Design the removable panel in the back of a patrol robot's tower. A technician takes it off on site to reach computer, boards and fuses.

The tower is a slim cone. Its outside radius is 179.4 mm at 400 mm above the floor and 172.7 at 1,120. The opening spans those two heights and is 196 mm wide, measured straight across, with 2.5 mm corner radii. Six lugs behind its side edges offer M4 threads at heights 445, 760 and 1,075, each 10 mm in from the edge along the wall. Their seats lie 3 mm below the tower's outer surface, and the panel should finish flush.

Cooling air enters through the panel's lower third: at least 2,400 mm² of openings, none wider than 6 mm. The panel carries no load beyond handling. It is used indoors, wiped often, and painted white like the tower. We build 200 a year.

A flush panel on seats 3 mm deep has to be 3 mm thick and follow the cone. I vacuum-form it from ABS over a shallow tool, which is cheap enough for 200 a year, then trim, drill and paint it.

It measures 194 × 718 mm, so 1 mm stays free along each edge for the spread of formed parts. Square corners would clear the opening's 2.5 mm radii by only 0.4 mm, less than the play in the screw holes, so a corner could touch. I round them to 1.5 mm in trimming, which keeps 1 mm free there too. The six holes are 5 mm for M4 screws, which gives 0.5 mm of play each way to find the threads.

Air enters through five slots, 110 × 5 mm with round ends, at 12 mm pitch from 520 to 568 mm above the floor. Together they open 2,700 mm². The 7 mm bars between them keep the panel stiff there. The drilled holes also hold the panel while the slots are routed.

The part in FreeCAD (millimetres):

```python
"""Hatch. Six screws bare the computer, the router, the fans, and both boards with their plugs and fuses."""

from math import asin, atan, cos, degrees, radians, sin, tan
import FreeCAD as App
import Part
from FreeCAD import Vector


def polar(r, angle):
    return r * cos(radians(angle)), r * sin(radians(angle))


WALL = 3
SEAM = 1
DECK_Z = 335
TOWER_R = 180
TOWER_TOP_R = 170
TOWER_Z = 1406
HATCH_VENTS, VENT = [520 + 12 * k for k in range(5)], (110, 5)  # slots in the tower's back
HATCH = (196, 720)
HATCH_Z = 760
HATCH_SCREW_Z = (445, 760, 1075)
HATCH_SCREW_IN = 10
SHELL_HOLE = 5
X, Y, Z = Vector(1, 0, 0), Vector(0, 1, 0), Vector(0, 0, 1)


def radial(angle, z=0, r=0):
    """A placement that faces outward at that angle from the front: x across, y up."""
    return App.Placement(Vector(*polar(r, angle), z), App.Rotation(Z, angle + 90) * App.Rotation(X, 90))


def pos(z):
    return App.Placement(Vector(0, 0, z), App.Rotation())


def rot(axis, angle):
    return App.Placement(Vector(0, 0, 0), App.Rotation(axis, angle))


def slot(length, width, x0, x1, z):
    """A level slot through the tower's back, from x0 to x1."""
    a, r = (length - width) / 2, width / 2
    wire = Part.Wire([
        Part.LineSegment(Vector(x0, -a, z - r), Vector(x0, a, z - r)).toShape(),
        Part.Arc(Vector(x0, a, z - r), Vector(x0, a + r, z), Vector(x0, a, z + r)).toShape(),
        Part.LineSegment(Vector(x0, a, z + r), Vector(x0, -a, z + r)).toShape(),
        Part.Arc(Vector(x0, -a, z + r), Vector(x0, -a - r, z), Vector(x0, -a, z - r)).toShape(),
    ])
    return Part.Face(wire).extrude(Vector(x1 - x0, 0, 0))


TAPER = atan((TOWER_R - TOWER_TOP_R) / (TOWER_Z - DECK_Z))


def tower_r(z):
    return TOWER_R - (z - DECK_Z) * tan(TAPER)


def on_tower(angle, z, inset=0):
    """The placement that touches the tower there."""
    return radial(angle, z, tower_r(z) - inset) * rot(X, -degrees(TAPER))


HATCH_EDGES = [on_tower(side * (180 - degrees(asin(HATCH[0] / 2 / tower_r(z)))), z, WALL) * rot(Z, 90 * (1 - side)) for z in HATCH_SCREW_Z for side in (1, -1)]  # X points into the opening
HATCH_LUG_R = tower_r(HATCH_SCREW_Z[-1]) - WALL
HATCH_SEAT = pos(-HATCH_LUG_R) * rot(Y, degrees(HATCH_SCREW_IN / HATCH_LUG_R)) * pos(HATCH_LUG_R)

base = Vector(0, 0, DECK_Z)
tower = Part.makeCone(TOWER_R, TOWER_TOP_R, TOWER_Z - DECK_Z, base)
tower = tower.cut(Part.makeCone(TOWER_R - WALL, TOWER_TOP_R - WALL, TOWER_Z - DECK_Z, base))

width, height = HATCH[0] - 2 * SEAM, HATCH[1] - 2 * SEAM
depth = TOWER_R + 1 - 120
opening = Part.makeBox(depth, width, height, Vector(-TOWER_R - 1, -width / 2, HATCH_Z - height / 2))
corners = [e for e in opening.Edges if abs(e.BoundBox.XLength - depth) < 0.01]
opening = opening.makeFillet(VENT[1] / 2 - SEAM, corners)  # the opening's corners have the radius of the slots' ends
part = tower.common(opening)

cuts = [slot(*VENT, -TOWER_R - 1, -140, z) for z in HATCH_VENTS]
for edge in HATCH_EDGES:
    hole = Part.makeCylinder(SHELL_HOLE / 2, WALL + 2, Vector(0, 0, -1))
    cuts.append(hole.transformed((edge * HATCH_SEAT).toMatrix()))

result = part.cut(cuts).removeSplitter()
Part.show(result)
```
